Last link of a robot arm. Z counts from the tool joint's housing, angles from X.
- Joint disc: 66.94 mm across, Z 0.5–8.5; twelve radial M2.5 threads at Z 4.5, from 15°; 3 mm key pin at 270°.
- Rubber band over the joint screws: 74 x 77 mm, Z 0.5–8.5.
- Tool flange: back at Z 50.2; 29.98 mm pilot, 4 long; on a 50 mm circle, eight M3 screws from 22.5° and a 4 mm dowel at 270°.
- Camera plate: Z 47–50, hole 57.3 mm; four M2.5 screws on a 66 mm circle, from 45°. Lead grommet: 7 mm, at 90°, Z 20.
- Light ring: 72 x 77 mm, Z 35.1–46.9, lit from the board's edge at eight places, from 22.5°.
- Board: 59 mm across, face at Z 36; four M2.5 posts on a 38 mm circle, from 45°.
- M8 x 1 ports, paired 16 mm apart at Z 20: 0°, 180°, 270°.
- Load: 137 N at Z 160, 54 N m about Z.
- 500 yearly.

Nearly every interface is round, so I turn the body from 6061 bar and mill the rest. At 500 a year that saves a pattern.

The load's moment at the joint screws is 137 × 0.156 = 21 N m. On twelve screws at 33.5 mm radius that is about 106 N at worst, and the 54 N m add 134 N, so a 3.5 mm socket wall is enough for their heads.

A 57 mm boss passes through the camera plate and ends 0.2 mm above it. The tool flange therefore bears on this body and never on the plate. The front wall is 9.2 mm thick at the boss, which gives the M3 screws three diameters of thread.

The 62 mm bore leaves 1.5 mm round the board. Eight windows, 5 mm high, widen outward to spread light into the ring, and the camera plate's screws stand in the metal between them. Flats 16 mm high, 35.5 mm from the axis, give the ports a seat.

CAD program (CadQuery, mm):

```python
"""End body."""

import math
import cadquery as cq

SEAM = 0.5  # running gap between two links
SEAT_PLAY = 0.02  # H7/h6: what locates the gear, a link's key pin, the cable tube or the tool
LEAD = 0.5
BREAK = 0.3
PITCH = {2: 0.4, 2.5: 0.45, 3: 0.5, 4: 0.7, 5: 0.8, 6: 1, 8: 1.25, 10: 1.5}
CLEARANCE = {2: 2.4, 2.5: 2.9, 3: 3.4, 4: 4.5, 5: 5.5, 6: 6.6, 8: 9, 10: 11}
SUNK_HEAD = 2.24  # ISO 10642 head, in diameters
SUNK_BELOW = 0.2
POST_ANGLE = 45

# The small size of joint
D = 77
R = D / 2
BAND = 8
BAND_SEAT = 74
SPIGOT = 67
RADIAL = (2.5, 8, 12)
DOWEL = (3, 8)

END_FRONT = 47
END_FLOOR = 41
END_BORE = 62
END_PILOT = 30
END_BOSS = 57  # it reaches through the camera plate and bears the tool flange
END_DOWEL = (4, 10)
END_FLAT, END_FLAT_WIDTH = 35.5, 16
PORT_Z, PORT_SPACING = 20, 16
PORT_THREAD = (8, 1, 6)
SOCKET_SIDE, BUTTON_SIDES = 180, (0, 270)
LIGHT_RING = (72, 12)  # bore, width of its seat
LIGHT_BED = 0.1  # clear silicone on three sides of it
LIGHTS = 8  # each shines sideways through a window that flares toward the ring
WINDOW, WINDOW_CIRCLE = (25, 5), 82  # across and high
END_BOARD_CIRCLE = 38
CAMERA_PLATE, CAMERA_PLATE_CIRCLE = 3, 66
TOOL_CIRCLE = 50
CAMERA_HOLE = 7
CAMERA_FACE = END_FRONT + CAMERA_PLATE
FLANGE_BACK = CAMERA_FACE + 0.2


def chamfered(corners):
    """The points of a closed half section; a corner's third number is its chamfer."""
    points = []
    for k, (r, z, *chamfer_size) in enumerate(corners):
        if not chamfer_size:
            points.append((r, z))
            continue
        for other in (corners[k - 1], corners[(k + 1) % len(corners)]):
            share = chamfer_size[0] / math.dist((r, z), other[:2])
            points.append((r + (other[0] - r) * share, z + (other[1] - z) * share))
    return points


def turned(points, origin=(0, 0, 0), axis=(0, 1, 0)):
    """A half section in XZ, revolved about an axis through its origin."""
    return cq.Workplane("XZ", origin=origin).polyline(points).close().revolve(360, (0, 0, 0), axis)


def spun(tool, angle):
    return tool.rotate((0, 0, 0), (0, 0, 1), angle)


def key_slot():
    """It takes the key pin in the joint disc's rim, and lies under the rubber band"""
    width, height = DOWEL[0] + SEAT_PLAY, (BAND + DOWEL[0]) / 2 + BREAK
    return cq.Workplane("XY", origin=(0, -SPIGOT / 2, SEAM)).rect(width, D - SPIGOT).extrude(height)


neck, ring = SEAM + BAND, END_FRONT - LIGHT_RING[1]
seat = LIGHT_RING[0] / 2 - LIGHT_BED
body = turned(chamfered([
    (SPIGOT / 2, SEAM, LEAD), (BAND_SEAT / 2, SEAM), (BAND_SEAT / 2, neck), (R, neck), (R, ring), (seat, ring), (seat, END_FRONT, LEAD),
    (END_BOSS / 2, END_FRONT), (END_BOSS / 2, FLANGE_BACK, BREAK), (END_PILOT / 2, FLANGE_BACK, LEAD), (END_PILOT / 2, END_FLOOR),
    (END_BORE / 2, END_FLOOR), (END_BORE / 2, neck), (SPIGOT / 2, neck),
]))

# Flats with their ports
port_depth = PORT_THREAD[2] + 1.5 + BREAK
flat = cq.Workplane("YZ", origin=(END_FLAT, 0, PORT_Z)).rect(D, END_FLAT_WIDTH).extrude(10)
port_pair = (
    cq.Workplane("YZ", origin=(END_FLAT - port_depth, 0, PORT_Z))
    .pushPoints([(-PORT_SPACING / 2, 0), (PORT_SPACING / 2, 0)])
    .circle(PORT_THREAD[0] / 2)
    .extrude(port_depth + 1)
)
for side in (SOCKET_SIDE, *BUTTON_SIDES):
    body = body.cut(spun(flat, side)).cut(spun(port_pair, side))

# Light windows
windows = (
    cq.Workplane("XY", origin=(0, 0, END_FLOOR - LEAD))
    .polarArray(WINDOW_CIRCLE / 2, 180 / LIGHTS, 360, LIGHTS)
    .circle(WINDOW[0] / 2)
    .extrude(-WINDOW[1])
)
body = body.cut(windows).cut(key_slot())

# Flange screws and standoffs
wall = FLANGE_BACK - END_FLOOR
flange_screws = (
    cq.Workplane("XY", origin=(0, 0, END_FLOOR - BREAK))
    .polarArray(TOOL_CIRCLE / 2, 22.5, 360, 8)
    .circle(3 / 2)
    .extrude(wall + 1)
)
standoffs = (
    cq.Workplane("XY", origin=(0, 0, END_FLOOR - BREAK))
    .polarArray(END_BOARD_CIRCLE / 2, POST_ANGLE, 360, 4)
    .circle(2.5 / 2)
    .extrude(wall + 1)
)
body = body.cut(flange_screws).cut(standoffs)

# Camera plate screws
thread = 6.5
core = 2.5 - PITCH[2.5]
depth = thread + 3 * PITCH[2.5]
plate_screw = turned(
    [(0, 1), (2.5 / 2, 1), (2.5 / 2, -thread), (core / 2, -thread), (core / 2, -depth), (0, -depth - 0.3 * core)],
    origin=(CAMERA_PLATE_CIRCLE / 2, 0, END_FRONT),
)
for k in range(4):
    body = body.cut(spun(plate_screw, 45 + 90 * k))

# Dowel
dowel_d, dowel_depth = END_DOWEL[0], END_DOWEL[1] / 2
dowel = turned(
    [(0, 1), (dowel_d / 2, 1), (dowel_d / 2, -dowel_depth), (0, -dowel_depth - 0.3 * dowel_d)],
    origin=(0, -TOOL_CIRCLE / 2, FLANGE_BACK),
)
body = body.cut(dowel)

# Countersunk joint screws round the socket
screw_r = CLEARANCE[RADIAL[0]] / 2
head_r = SUNK_HEAD * RADIAL[0] / 2 + SUNK_BELOW
face = BAND_SEAT / 2
joint_screw = turned(
    [(SPIGOT / 2 - 0.3, 0), (SPIGOT / 2 - 0.3, screw_r), (face + screw_r - head_r, screw_r),
     (face + 0.2, head_r + 0.2), (face + 1, head_r + 0.2), (face + 1, 0)],
    origin=(0, 0, SEAM + BAND / 2),
    axis=(1, 0, 0),
)
for k in range(RADIAL[2]):
    body = body.cut(spun(joint_screw, 360 * (k + 0.5) / RADIAL[2]))

# Camera lead
camera_lead = (
    cq.Workplane("XZ", origin=(0, R + 1, PORT_Z))
    .circle(CAMERA_HOLE / 2)
    .extrude(1 + R - END_BORE / 2 + 0.3)
)
body = body.cut(camera_lead)

result = body
```
